- Holds a small servo motor in a robot's wrist and lets its toothed belt be tensioned.
- Datum: the motor's axis, on the casting's seat face. The motor hangs through a window 48 mm wide; M4 threads lie beside it at (31, 12) and (-31, -12) mm.
- Motor: 0.7 kg, 40 mm square flange, 30 mm pilot standing 2.5 mm proud, two M4 x 10 screws through its 5 mm flange at (16.3, 16.3) and (-16.3, -16.3).
- The belt leaves 15° off the x direction and pulls up to 63 N, before losses and pretension. The axis must shift about 1 mm each way.
- The pulley, 30 mm across, begins 7.5 mm above the seat.
- Two per robot, 800 a year; both motors should use the same part.

The motor's own flange is narrower than the window, so something must bridge it and also slide. A flat plate does both. Two ears reach out to the casting's threads, and slots there, 4.5 mm wide with 1.2 mm of travel each way, let the whole motor move. The slots run along x. At 15° off the belt's line they still give 1.2 × cos 15° = 1.16 mm of useful shift.

I use 4 mm steel. The motor screws thread straight into it with 5.7 turns, where aluminium would want more depth, and the plate stays 3.5 mm under the pulley.

A 30.2 mm hole locates the motor's pilot. The body is 42 mm square, and the ears sit on opposite corners, so the plate looks the same turned by 180° and serves both motors. Laser cutting makes outline, hole and slots; two threads are tapped afterwards. Zinc plating keeps the sliding faces free of rust.

CAD program (build123d, mm):

```python
"""Motor plate."""

import math
from typing import NamedTuple
from build123d import *

DRILL_POINT, TWIST_DRILL_POINT = 140, 118
PITCH = {3: 0.5, 4: 0.7, 5: 0.8, 6: 1, 8: 1.25, 10: 1.5, 12: 1.75, 16: 2}
CLEARANCE = {3: 3.4, 4: 4.5, 5: 5.5, 6: 6.6, 8: 9, 10: 11, 12: 13.5, 16: 18}


class Level(NamedTuple):
    """A plane square to an axis that looks along way. Points on it are (u, v): the two other coordinates, in the order x, y, z."""

    way: str
    at: float

    @property
    def sign(self):
        return 1 if self.way[0] == "+" else -1

    @property
    def normal(self):
        return Level(self.way, 0).point(up=1)

    def point(self, u=0, v=0, up=0):
        place = [u, v]
        place.insert("XYZ".index(self.way[1]), self.at + self.sign * up)
        return Vector(*place)

    def plane(self, u=0, v=0, up=0):
        return Plane(self.point(u, v, up), (self.point(0, 1) - self.point()).cross(self.normal), self.normal)

    def place(self, u=0, v=0, turn=0):
        return self.plane(u, v).location * Rot(0, 0, turn)

    def raised(self, up):
        return Level(self.way, self.at + self.sign * up)

    def flipped(self):
        return Level("+-"[self.sign > 0] + self.way[1], self.at)


def spot(radius, angle, centre=(0, 0)):
    return centre[0] + radius * math.cos(math.radians(angle)), centre[1] + radius * math.sin(math.radians(angle))


def polar(radius, count, start=0, centre=(0, 0)):
    return [spot(radius, start + k * 360 / count, centre) for k in range(count)]


def disc(centre, d):
    return [(*centre, d / 2)]


def strokes(rim):
    """The lines and arcs of a rim: (start, middle or None, end)."""
    if len(rim) == 1:
        u, v, radius = rim[0]
        return [tuple(spot(radius, start + turn, (u, v)) for turn in (0, 90, 180)) for start in (0, 180)]
    facing = [math.degrees(math.atan2(b[1] - a[1], b[0] - a[0]) - math.acos((a[2] - b[2]) / math.dist(a[:2], b[:2]))) for a, b in zip(rim, rim[1:] + rim[:1])]
    out = []
    for k, (here, there) in enumerate(zip(rim, rim[1:] + rim[:1])):
        sweep = (facing[k] - facing[k - 1]) % 360 - 360 * (here[2] < 0)
        if abs(here[2]) > 1e-6:
            out.append(tuple(spot(here[2], facing[k - 1] + sweep * part, here) for part in (0, 0.5, 1)))
        out.append((spot(here[2], facing[k], here), None, spot(there[2], facing[k], there)))
    return out


def traced(level, path):
    """The face inside a closed path of lines and arcs, looking the way of its level."""
    edges = [Edge.make_three_point_arc(level.point(*a), level.point(*m), level.point(*b)) if m else Edge.make_line(level.point(*a), level.point(*b)) for a, m, b in path]
    face = Face(Wire(edges))
    return face if face.normal_at().dot(level.normal) > 0 else -face


def outline(level, rim):
    if len(rim) == 1:
        return Face(Wire.make_circle(rim[0][2], level.plane(*rim[0][:2])))
    return traced(level, strokes(rim))


def section(points, plane=Plane.XY):
    """The half section through points (radius, height), to be turned about the normal of plane."""
    return Face(Wire.make_polygon([plane.from_local_coords((r, 0, z)) for r, z in points]))


def turned(points, plane=Plane.XY):
    return Solid.revolve(section(points, plane), 360, Axis(plane.origin, plane.z_dir))


class Pocket(NamedTuple):
    """All that stands on floor within rim is milled away, but for a round spigot (u, v, diameter)."""

    name: str
    floor: Level
    rim: list
    height: float
    cutter: float
    spigot: tuple = ()

    @property
    def level(self):
        return self.floor

    def cuts(self):
        face = outline(self.floor, self.rim)
        if self.spigot:
            face = face.make_holes([Wire.make_circle(self.spigot[2] / 2, self.floor.plane(*self.spigot[:2]))])
        return [Solid.extrude(face, self.floor.normal * self.height)]


class Holes(NamedTuple):
    """Holes of one kind: drill, tap, ream, or spot for the seat alone. seat (diameter, height) is a counterbore that stands on mouth."""

    name: str
    mouth: Level
    points: list
    d: float
    depth: float
    kind: str = "drill"
    through: bool = False
    seat: tuple = ()
    fine_pitch: float = 0
    in_jig: bool = False  # there the drill is a twist drill, and the reamer goes down to its point

    @property
    def level(self):
        return self.mouth

    @property
    def pitch(self):
        return self.fine_pitch or PITCH[self.d]

    @property
    def drill(self):
        return {"drill": self.d, "spot": self.d, "ream": self.d - 0.2}.get(self.kind) or round(self.d - self.pitch + 0.01, 1)

    @property
    def overrun(self):
        """How far tap or reamer go past the far side."""
        return (2.5 * self.pitch if self.kind == "tap" else 1) * self.through

    @property
    def drill_depth(self):
        """To the drill's full diameter."""
        return self.depth + self.overrun + (2 * self.pitch if self.kind == "tap" else self.kind == "ream" and not self.in_jig)

    @property
    def point_depth(self):
        return self.drill_depth + self.drill / 2 / math.tan(math.radians((TWIST_DRILL_POINT if self.in_jig else DRILL_POINT) / 2))

    def cuts(self):
        r, full, top = self.d / 2, self.depth + self.overrun, self.seat[1] if self.seat else 0
        tip = [(0, -self.point_depth), (self.drill / 2, -self.drill_depth)] + [(self.drill / 2, -full), (r, -full)] * (self.kind != "drill")
        if self.kind == "spot":
            return [turned([(0, 0), (self.seat[0] / 2, 0), (self.seat[0] / 2, top), (0, top)], self.mouth.plane(*p)) for p in self.points]
        mouth = [(r, 0)] + ([(self.seat[0] / 2, 0), (self.seat[0] / 2, top)] if self.seat else [])
        return [turned([*dict.fromkeys(tip), *mouth, (0, top)], self.mouth.plane(*p)) for p in self.points]

    def threads(self):
        return [{"male": False, "d": self.d, "pitch": self.pitch, "from": list(self.mouth.point(*p)), "to": list(self.mouth.point(*p, -self.depth))} for p in self.points]


def machine(*features):
    """Cuts the features out of the part that is being built."""
    for batch in [[f] for f in features if isinstance(f, Pocket)] + [[f for f in features if not isinstance(f, Pocket)]]:
        if batch:
            add([cut for feature in batch for cut in feature.cuts()], mode=Mode.SUBTRACT)


class Motor(NamedTuple):
    """An AC servo motor with brake and absolute encoder; watts and torque hold at its rated speed. Its flange lies on z = 0, its shaft points to +z and its sockets to -y."""

    frame: float
    pilot: float
    bolt_circle: float
    screw: float
    flange: float
    stator: float
    brake: float
    encoder: float
    shaft: float
    shaft_length: float
    shoulder: float
    key: float
    watts: float
    torque: float
    grams: float
    top_speed: float = 5000  # rpm: a robot's winding, which takes more current for its torque than a machine tool's

    @property
    def holes(self):
        return polar(self.bolt_circle / 2, 4 if self.frame > 40 else 2, 45)

    @property
    def sockets(self):
        """Where the power and the encoder socket stand: (y, z)."""
        return (-self.frame / 2, -self.flange - self.stator * 0.4), (-self.frame * 0.35, -self.stator - self.brake - self.encoder / 2)


WRIST_MOTOR = Motor(40, 30, 46, 4, 5, 50, 32, 23, 8, 25, 2.5, 0, 100, 0.32, 700, 6000)
MOTOR_PLATE_THICKNESS = 4
MOTOR_EAR = (31, 12)
MOTOR_PLATE = [(-16, -16, 5), (16, -16, 5), (MOTOR_EAR[0], MOTOR_EAR[1], 6), (16, 16, 5), (-16, 16, 5), (-MOTOR_EAR[0], -MOTOR_EAR[1], 6)]
BENCH = Level("+Z", 0)


class Blank(NamedTuple):
    """A flat piece of sheet: its rim, the rims of its cut holes, and the holes that are drilled and tapped afterwards."""

    thickness: float
    rim: list
    holes: list = []
    tapped: list = []


def sheet_threads(points, d, thickness):
    return Holes("threads", Level("+Z", thickness), points, d, thickness, "tap", True)


BELT_ADJUSTMENT = 1.2
MOTOR_PLATE_BLANK = Blank(MOTOR_PLATE_THICKNESS, MOTOR_PLATE, [disc((0, 0), WRIST_MOTOR.pilot + 0.2)] + [[(s * MOTOR_EAR[0] + u, s * MOTOR_EAR[1], CLEARANCE[4] / 2) for u in (-BELT_ADJUSTMENT, BELT_ADJUSTMENT)] for s in (-1, 1)], [sheet_threads(WRIST_MOTOR.holes, 4, MOTOR_PLATE_THICKNESS)])
blank = MOTOR_PLATE_BLANK

with BuildPart() as piece:
    extrude(outline(BENCH, blank.rim), blank.thickness)
    if blank.holes:
        extrude([outline(BENCH, hole) for hole in blank.holes], blank.thickness, dir=(0, 0, 1), mode=Mode.SUBTRACT)
    if blank.tapped:
        machine(*blank.tapped)

result = piece.part
```
